A sandwich breadboard has rows of threaded M6 holes that open into its hollow core. This part closes one row from below, so that spilt liquid and dropped screws can be got out again.

Datum: the top skin's underside, at the middle of the row.
- 34 holes, 25 mm apart, in one straight row; the next rows lie 25 mm to each side.
- Screws reach up to 14 mm below the skin and must not touch the part.
- The skin can take no further holes.
- Core walls stand 11.9 mm beside the row, now on one side, now on the other. Slanting walls cross it between holes and leave a free radius of 10.5 mm round each hole. Where they cross, they start 2 mm below the skin.
- Length available: 856 mm.
- Load: a falling screw, or a cupful of water or alcohol.
- 1,320 a year.

One strip serves the whole row, because 34 separate cups would mean 34 gluing jobs. It is vacuum formed from polystyrene sheet (HIPS). An injection mould 850 mm long would not pay at 1,320 a year, while a forming tool is a single milled block.

Each cup is 16 mm wide at its mouth, 9 mm at its floor and 15 mm deep inside. An M6 screw therefore has 1.5 mm of room all round at the bottom. The taper, about 13° a side, lets the strip lift off its tool.

The sheet is 1 mm thick. Each cup stretches 201 mm² of it to 668 mm², so 0.6 mm sheet would thin to 0.18 mm on average, and further in the corners. From 1 mm sheet the cups average 0.3 mm, which is how the program draws them, though their corners come out thinner. No wall is thicker than the sheet, so the mouths are at most 18 mm across outside, which leaves 1.5 mm to the slanting core walls.

The flange is 850 × 21 mm. It gives 2.5 mm of glue face beside each mouth, and more between the cups, and it stays 1.4 mm clear of the core on both sides. It stays as thick as the sheet, and at 1 mm it passes through the 2 mm gaps over the crossing walls with room for glue.

CAD program (build123d, mm):

```python
"""Cup strip. One cup under each hole keeps dirt and dropped screws out of the core.
z = 0 is the flange's glue face, on the skin's underside; z points down into the core."""

from build123d import *

X, Y, Z = Vector(1, 0, 0), Vector(0, 1, 0), Vector(0, 0, 1)
CUT = Mode.SUBTRACT
GRID = 25
GRID_COLUMNS = 34
CUP_D, CUP_END_D, CUP_H, CUP_T, CUP_STRIP_W = 16, 9, 15, 0.3, 21  # the floor lies 15 mm below the skin, 1 mm beyond the longest screw
CUP_SHEET_T = 1  # the flange stays so thick; forming thins the cups to CUP_T on average


class Frame:
    """Axes in which a piece is laid out."""

    def __init__(self, origin=(0, 0, 0), x=X, y=Y, z=Z):
        self.origin, self.x, self.y, self.z = Vector(origin), x, y, z
        self.hand = round(x.cross(y).dot(z))

    def way(self, v):
        v = Vector(v)
        return self.x * v.X + self.y * v.Y + self.z * v.Z

    def at(self, p):
        return self.origin + self.way(p)

    def sub(self, origin=(0, 0, 0), x=X, y=Y, z=Z):
        return Frame(self.at(origin), self.way(x), self.way(y), self.way(z))

    def place(self, p=(0, 0, 0), z=Z, x=None):
        x = x or (X if abs(z.dot(X)) < 1e-6 else Y if abs(z.dot(Y)) < 1e-6 else Z)
        return Plane(self.at(p), self.way(x), self.way(z)).location


def polygon(*corners):
    """A sketch through corners (u, v), or (u, v, radius) where one is rounded."""
    with BuildSketch() as sketch:
        Polygon(*[c[:2] for c in corners], align=None)
        for u, v, radius in (c for c in corners if len(c) == 3):
            fillet(sketch.vertices().sort_by_distance((u, v, 0))[0], radius)
    return sketch.sketch


def rectangle(u0, u1, v0, v1, radius=0):
    return polygon(*[(u, v, radius) if radius else (u, v) for u, v in ((u0, v0), (u1, v0), (u1, v1), (u0, v1))])


def prism(sketch, axis, start, end, mode=Mode.ADD, frame=Frame()):
    """Extrudes a sketch along x (drawn in y, z), y (drawn in x, z) or z (drawn in x, y)."""
    plane, way = {"x": (Plane.YZ, X), "y": (Plane.XZ, Y), "z": (Plane.XY, Z)}[axis]
    extrude(frame.place() * Pos(way * start) * (plane * sketch), end - start, dir=frame.way(way), mode=mode)


def block(x0, x1, y0, y1, z0, z1, mode=Mode.ADD, frame=Frame()):
    prism(rectangle(x0, x1, y0, y1), "z", z0, z1, mode, frame)


def turned(*profile, mode=Mode.ADD):
    """Revolves corners (radius, z) about z."""
    revolve(Plane.XZ * polygon(*profile), Axis.Z, mode=mode)


with BuildPart() as cup:
    block(-GRID / 2, GRID / 2, -CUP_STRIP_W / 2, CUP_STRIP_W / 2, 0, CUP_SHEET_T)
    turned((0, 0), (CUP_D / 2 + CUP_T, 0), (CUP_END_D / 2 + CUP_T, CUP_H + CUP_T), (0, CUP_H + CUP_T))
    turned((0, 0), (CUP_D / 2, 0), (CUP_END_D / 2, CUP_H), (0, CUP_H), mode=CUT)
with BuildPart() as part:
    with GridLocations(GRID, GRID, GRID_COLUMNS, 1):
        add(cup.part)

result = part.part
```
